Base of a floor-mounted welding arm; cables rise through its middle. Datum: floor and turning axis, x forward, z up, in mm.

- Floor: four M16 anchors, 220 square.
- Reducer output at z=166: pilot Ø134×3, eight M10 on Ø108 from 22.5°, Ø10 pin and grease port at radius 54, 0° and 45°. Its turning case starts at z=171.
- Cable tube: spigot Ø56, flange Ø80 at z=157, three M4 on Ø70 from 30°.
- Connector box at x=−146: 224×168 from z=15, M6 at y=±95, z=31 and 167. Cable opening 86×35 at y=−6, z=72; its frame takes M5 on 103×32.
- Battery card, same face: M3 on 36×102 at y=80, z=99. Earth screw M6 at y=30, z=152.
- Gauge blocks at y=±100: M8 at x=±25, z=146, Ø6 pin between.
- Stop post Ø20 at x=−131, z=153–185, pushed with 8.6 kN at z=203.

Tipping 1,500 N·m, twist 1,125 N·m. Dry shop, spatter. 300 yearly.

The shape is a hollow barrel with a deck on top, a square foot and a wide rear wall for the box. At 300 a year I sand cast it in ductile iron over one core, which is open to the floor and to the rear.

The barrel is Ø220 outside and Ø196 inside at the foot. In the full ring, 1,500 N m gives only about 4 MPa, so casting and stiffness set the 12 mm wall. The deck is 20 mm thick under the reducer. Its eight screws go in from below, with spot faces that leave 18 mm of grip. At 30 kN each they hold 8 × 30 × 0.15 × 54 = 1,940 N m by friction, above the 1,125 N m.

The stop post stands 32 mm deep in a Ø34 boss, so the socket takes the side blow and the post's screw doesn't. Only pads under the four anchors touch the floor, which keeps that milling small. Walls behind the gauge blocks are thickened to 18 mm for their threads.

The part in CadQuery (millimetres):

```python
"""Base."""

import math
import cadquery as cq


def polar(radius, angle, centre=(0, 0)):
    return centre[0] + radius * math.cos(math.radians(angle)), centre[1] + radius * math.sin(math.radians(angle))


def ring(pcd, count, start=0, centre=(0, 0)):
    return [polar(pcd / 2, start + 360 * k / count, centre) for k in range(count)]


def grid(wide, high, centre=(0, 0)):
    return [(centre[0] + u * wide / 2, centre[1] + v * high / 2) for u, v in ((-1, -1), (1, -1), (1, 1), (-1, 1))]


DRAFT = 1.2
STOCK = 3  # on cast faces that are machined
LEAD_IN = 0.5
BUFFER = (20, 30, 24)
GLAND = {1.5: (2, 1.15), 2: (2.7, 1.5)}  # width and depth for an O-ring's cord: a quarter squeezed, three quarters full
PLUG_M, PLUG_L = 6, 8  # small grease plugs
PORT_D, PORT_RING = 6, (6, 1.5)  # grease goes in behind each cycloidal reducer and leaves through its output and the link, by a way with this O-ring
PITCH = {3: 0.5, 4: 0.7, 5: 0.8, 6: 1, 8: 1.25, 10: 1.5, 16: 1.5, 24: 1.5, 56: 1}
CLEAR = {3: 3.4, 4: 4.5, 5: 5.5, 6: 6.6, 8: 9, 10: 11}
TAP_DRILL = {3: 2.5, 4: 3.3, 5: 4.2, 6: 5, 8: 6.8, 10: 8.5}
# J1's reducer: hollow cycloidal, size 42
J1_OUT_D, J1_OUT_PCD, J1_OUT_COUNT, J1_OUT_M = 134, 108, 8, 10
J1_PIN, J1_PIN_ANGLE, J1_PORT = 10, 0, (54, 45)
J1_DRAIN = (156, 107)
DOWEL_L = {4: 12, 6: 16, 8: 24, 10: 20}  # half of it in each piece
FOOT, FOOT_R, FOOT_Z = 266, 23, (8, 22)
FOOT_PAD = 44
ANCHORS, ANCHOR_D, ANCHOR_SPOT = grid(220, 220), 18, 30  # for M16 anchors
BASE_D, BASE_TOP, BASE_FILLET = 220, 165, 9
BASE_BORE, DECK_Z, DECK_FLATS, DECK_SPOT = 196, 146, 164, (18, 148)
J1_FACE, J1_RIM_D, J1_RIM_Z = 166, 156, 169  # seat of the reducer's output
TUBE_SPIGOT = 56
TUBE_FLANGE, TUBE_SCREWS = (80, 157, 161), ring(70, 3, 30)  # diameter, from, to
TUBE_RING, J1_FACE_RING = (TUBE_SPIGOT, 2), (84, 2)  # O-rings: bore and cord
NECK_W, BACK_X, BACK_T, BACK_W, BACK_Z = 124, -146, 14, 224, (15, 183)
WINDOW_W, WINDOW_Z = 100, (42, 136)
ENTRY_AT = (-6, 72)
STOP_AT, STOP_D, STOP_Z = (-131, 0), BUFFER[0], (185, 212)  # the turret's lug meets this post just past the range of J1
STOP_BOSS = 34
STOP_FOOT = 153
BLOCK_SEAT = 100
BLOCK_Z = (126, 164)
BLOCK_HOLES, BLOCK_THREAD = [(-25, 146), (25, 146)], 12
BLOCK_DOWEL, BLOCK_DOWEL_D = (0, 146), 6
BOX_POSTS = grid(190, 136, (0, sum(BACK_Z) / 2))
PLUG_SCREWS = (32, 103)
PLUG_CUT = (35, 86)
EARTH_AT = (30, 152)
CARD_AT = (80, 99)
CARD_HOLES = (36, 102)
CENTRE = ((0, 0),)


def outline(corners):
    """A sketch through corners (u, v) or (u, v, radius)."""
    points = [c[:2] for c in corners]
    sketch = cq.Sketch().polygon(points + points[:1])
    for u, v, radius in (c for c in corners if len(c) > 2):
        sketch = sketch.vertices(cq.selectors.NearestToPointSelector((u, v, 0))).fillet(radius).reset()
    return sketch


def turned(profile, plane="XY", at=CENTRE):
    """Revolves a closed profile of (diameter, height) or (diameter, height, radius) at each place."""
    half = outline([(d / 2, *rest) for d, *rest in profile])
    solid = cq.Workplane("XZ").placeSketch(half).revolve(360, (0, 0, 0), (0, 1, 0)).val()
    return cq.Workplane(plane).pushPoints(at).eachpoint(lambda place: solid.moved(place), True)


def disc(d, start, end, plane="XY", at=CENTRE, draft=0):
    """A cylinder from start to end at each place; with draft it narrows on the way."""
    far = d - 2 * abs(end - start) * math.tan(math.radians(draft))
    return turned([(0, start), (d, start), (far, end), (0, end)], plane, at)


def seat(d, face, floor, at=CENTRE):
    """A fitted bore with a lead-in at its face."""
    way = math.copysign(1, floor - face)
    return turned([(0, face), (d + 2 * LEAD_IN, face), (d, face + way * LEAD_IN), (d, floor), (0, floor)], at=at)


def dowel_hole(d, face, way, plane, at):
    return disc(d, face, face + way * (DOWEL_L[d] / 2 + 1), plane, [at])


def gland(o_ring, face, at=CENTRE):
    """The recess for an O-ring at the mouth of a bore, down from its face."""
    bore, cord = o_ring
    wide, deep = GLAND[cord]
    return disc(bore + 2 * wide, face, face - deep, at=at)


def tapped(m, face, depth, plane="XY", at=CENTRE):
    """Blind threads, with the tap drill's run-on and point; depth is signed along the axis."""
    way, core = math.copysign(1, depth), TAP_DRILL[m]
    drilled = face + depth + way * 2 * PITCH[m]
    point = drilled + way * core / 2 * math.tan(math.radians(20))
    return turned([(0, face), (m, face), (m, face + depth), (core, face + depth), (core, drilled), (0, point)], plane, at)


BASE_PARTING = sum(FOOT_Z) / 2
CARD_SCREWS = grid(*CARD_HOLES, CARD_AT)
ENTRY_SCREWS = grid(*PLUG_SCREWS[::-1], ENTRY_AT)
J1_OUT_SCREWS = ring(J1_OUT_PCD, J1_OUT_COUNT, 22.5)


def base_casting():
    """The outside as cast, with its stock."""
    foot = (
        cq.Workplane("XY", origin=(0, 0, FOOT_Z[0]))
        .rect(FOOT, FOOT)
        .extrude(FOOT_Z[1] - FOOT_Z[0])
        .edges("|Z")
        .fillet(FOOT_R)
        .faces("<Z or >Z")
        .edges()
        .fillet(6.5)
    )
    pads = disc(FOOT_PAD, BASE_PARTING - 1, -STOCK, at=ANCHORS, draft=5)

    skirt = BASE_D + 4 * BASE_FILLET
    top_d = BASE_D - 2 * (BASE_TOP - FOOT_Z[1]) * math.tan(math.radians(DRAFT))
    drum = turned([
        (0, BASE_PARTING),
        (skirt, BASE_PARTING),
        (skirt, FOOT_Z[1]),
        (BASE_D, FOOT_Z[1], BASE_FILLET),
        (top_d, BASE_TOP, 4),
        (0, BASE_TOP),
    ])
    rim = disc(J1_RIM_D + 4, BASE_TOP - 1, J1_RIM_Z + STOCK, draft=10)

    rear, front, half = BACK_X - 2 * STOCK, BACK_X + BACK_T + STOCK, BACK_W / 2 + STOCK + 2
    side = [
        (rear + 2, -NECK_W / 2 - 20),
        (front - 2, -NECK_W / 2 - 20),
        (front - 2, -NECK_W / 2, 14),
        (-math.sqrt(BASE_D**2 - NECK_W**2) / 2 - 2, -NECK_W / 2, 24),
        polar(BASE_D / 2 - 3, -126, (-2, 0)),
    ]
    neck = (
        cq.Workplane("XY")
        .placeSketch(outline(side + [(x, -y, *radius) for x, y, *radius in side[::-1]]))
        .extrude(BASE_TOP - 2 - BASE_PARTING, taper=DRAFT)
        .translate((0, 0, BASE_PARTING))
    )
    back = (
        cq.Workplane("XY")
        .placeSketch(cq.Sketch().rect(front - rear, 2 * half).vertices().fillet(7))
        .extrude(BACK_Z[1] - BACK_Z[0], taper=DRAFT)
        .translate(((rear + front) / 2, 0, BACK_Z[0]))
    )
    boss = disc(STOP_BOSS, BASE_TOP - 3, STOP_Z[0] + STOCK, at=[STOP_AT], draft=4)
    return foot.union(pads).union(drum).union(rim).union(neck).union(back).union(boss)


def base_room():
    """The cored hollow, open to the floor and to the connector box"""
    room = turned([(0, -STOCK - 1), (BASE_BORE, -STOCK - 1), (BASE_BORE - 6, DECK_Z, 10), (0, DECK_Z)])
    # pads behind the side blocks
    pad = (
        cq.Workplane("YZ", origin=(-BASE_D / 2, 0, 0))
        .polyline([
            (DECK_FLATS / 2, DECK_Z + 1),
            (DECK_FLATS / 2, BLOCK_Z[0]),
            (BASE_D / 2, BLOCK_Z[0] - 40),
            (BASE_D / 2, DECK_Z + 1),
        ])
        .close()
        .extrude(BASE_D)
    )
    window = (
        cq.Workplane("YZ", origin=(0, 0, sum(WINDOW_Z) / 2))
        .rect(WINDOW_W, WINDOW_Z[1] - WINDOW_Z[0])
        .extrude(BACK_X + BACK_T)
        .edges("|X")
        .fillet(12)
    )
    entry = (
        cq.Workplane("YZ", origin=(0, *ENTRY_AT))
        .rect(*PLUG_CUT[::-1])
        .extrude(BACK_X - 3 * STOCK)
        .edges("|X")
        .fillet(5)
    )
    return room.cut(pad).cut(pad.mirror("XZ")).union(window).union(entry)


base = base_casting().cut(base_room())

# foot pads
base = (
    base.cut(cq.Workplane("XY").rect(2 * FOOT, 2 * FOOT).extrude(-2 * STOCK))
    .cut(disc(ANCHOR_D, 0, FOOT_Z[1], at=ANCHORS))
    .cut(disc(ANCHOR_SPOT, FOOT_Z[1] - 2, FOOT_Z[1] + 1, at=ANCHORS))
)

# seats of the reducer's output and of the tube
base = (
    base.cut(disc(J1_RIM_D + 10, J1_RIM_Z, J1_RIM_Z + 2 * STOCK))
    .cut(seat(J1_OUT_D, J1_RIM_Z, J1_FACE))
    .cut(gland(J1_FACE_RING, J1_FACE))
    .cut(disc(TUBE_FLANGE[0] + 1, J1_FACE, TUBE_FLANGE[1]))
    .cut(gland(TUBE_RING, TUBE_FLANGE[1]))
    .cut(seat(TUBE_SPIGOT, TUBE_FLANGE[1] - GLAND[TUBE_RING[1]][1], DECK_Z - 1))
    .cut(tapped(4, TUBE_FLANGE[1], -7.2, at=TUBE_SCREWS))
    .cut(disc(CLEAR[J1_OUT_M], J1_FACE, DECK_Z, at=J1_OUT_SCREWS))
    .cut(disc(DECK_SPOT[0], DECK_Z - 1, DECK_SPOT[1], at=J1_OUT_SCREWS))
    .cut(dowel_hole(J1_PIN, J1_FACE, -1, "XY", polar(J1_OUT_PCD / 2, J1_PIN_ANGLE)))
)

# from the reducer's port through the base to a plug outside
port_at, port_floor = polar(*J1_PORT), J1_DRAIN[0] - PORT_D / 2
port_tip = port_floor - PORT_D / 2 * math.tan(math.radians(20))
drain_core, drain_end = TAP_DRILL[PLUG_M], J1_PORT[0] - J1_DRAIN[1]
drain_mouth = cq.Plane(
    origin=(*polar(J1_DRAIN[1], J1_PORT[1]), J1_DRAIN[0]),
    xDir=(0, 0, 1),
    normal=(*polar(1, J1_PORT[1]), 0),
)
drain = turned(
    [(0, 2), (PLUG_M, 2), (PLUG_M, -PLUG_L - 2), (drain_core, -PLUG_L - 2), (drain_core, drain_end), (0, drain_end)],
    drain_mouth,
)
base = (
    base.cut(gland(PORT_RING, J1_FACE, [port_at]))
    .cut(turned([(0, J1_FACE), (PORT_D, J1_FACE), (PORT_D, port_floor), (0, port_tip)], at=[port_at]))
    .cut(drain)
)

# stop post
base = (
    base.cut(disc(STOP_BOSS + 6, *STOP_Z, at=[STOP_AT]))
    .cut(seat(STOP_D, STOP_Z[0], STOP_FOOT, at=[STOP_AT]))
    .cut(tapped(6, STOP_FOOT, -12, at=[STOP_AT]))
)

# face for the box
base = (
    base.cut(cq.Workplane("YZ", origin=(BACK_X, 0, 0)).rect(2 * FOOT, 2 * FOOT).extrude(-4 * STOCK))
    .cut(disc(6, BACK_X, BACK_X + BACK_T + STOCK, "YZ", BOX_POSTS[2:]))
    .cut(tapped(6, BACK_X, 12, "YZ", [*BOX_POSTS[:2], EARTH_AT]))
    .cut(tapped(3, BACK_X, 8, "YZ", CARD_SCREWS))
    .cut(tapped(5, BACK_X, 10, "YZ", ENTRY_SCREWS))
)

# side blocks
block = (
    cq.Workplane("XZ", origin=(0, -BLOCK_SEAT, (BLOCK_Z[0] + BASE_TOP + 1) / 2))
    .rect(120, BASE_TOP + 1 - BLOCK_Z[0])
    .extrude(BASE_D - BLOCK_SEAT)
    .union(tapped(8, BLOCK_SEAT, -BLOCK_THREAD, "XZ", BLOCK_HOLES))
    .union(dowel_hole(BLOCK_DOWEL_D, BLOCK_SEAT, -1, "XZ", BLOCK_DOWEL))
)
base = base.cut(block).cut(block.mirror("XZ"))

result = base
```
